The front of an outdoor inspection robot has a flat face that leans back 33° from upright. A dark band on it should frame a camera's window, two lamps and a range sensor as one field. From the band's centre, the clear window (36 x 26, corners of radius 5) lies in the middle, in the same plane. Lamps and sensor look out level, from round 13 mm recesses at x = -89.5, 36 and 89.5; their axes cross the band within 0.7 mm of its long centre line. The face leaves 230 x 45 mm, and anything over 1.8 thick would stand proud. One per robot, 120 a year.

A flat, dark, weatherproof piece at 120 a year is a job for laser-cut cast acrylic, bonded in place; it needs no tool and no paint. At 1.5 mm thick it lies 0.3 below the face, so its edge doesn't catch.

The outline is a 205 x 36 slot shape. That leaves nearly 6 mm of material outside the end lamps and 4.6 above and below the window. The window's opening has 0.4 of play all round.

The recesses are round but cross the panel aslant, so they cut it as ovals: 13 / cos 33° = 15.5 tall. Upright slots 13.8 wide and 18 tall clear them, including the 0.7 by which their axes miss the centre line.

The part in build123d (millimetres):

```python
"""Nose panel."""

from build123d import *

VISOR_L = 205
VISOR_W = 36
PORT_X = 89.5
RANGE_X = 36
PORT_SLOT = (13.8, 18)
PORT_PLACES = (-PORT_X, PORT_X, RANGE_X)
EYE_W, EYE_L, EYE_R = 36, 26, 5
WINDOW_T = 1.5
WINDOW_PLAY = 0.4


def with_play(size):
    """The hole for a rounded rectangle."""
    w, l, r = size
    with BuildSketch() as hole:
        RectangleRounded(w + 2 * WINDOW_PLAY, l + 2 * WINDOW_PLAY, r + WINDOW_PLAY)
    return hole.sketch


with BuildPart() as panel:
    with BuildSketch():
        SlotOverall(VISOR_L, VISOR_W)
        add(with_play((EYE_W, EYE_L, EYE_R)), mode=Mode.SUBTRACT)
        with Locations(*[(x, 0) for x in PORT_PLACES]):  # the level ports cross it aslant
            SlotOverall(*PORT_SLOT[::-1], rotation=90, mode=Mode.SUBTRACT)
    extrude(amount=WINDOW_T)

result = panel.part
```
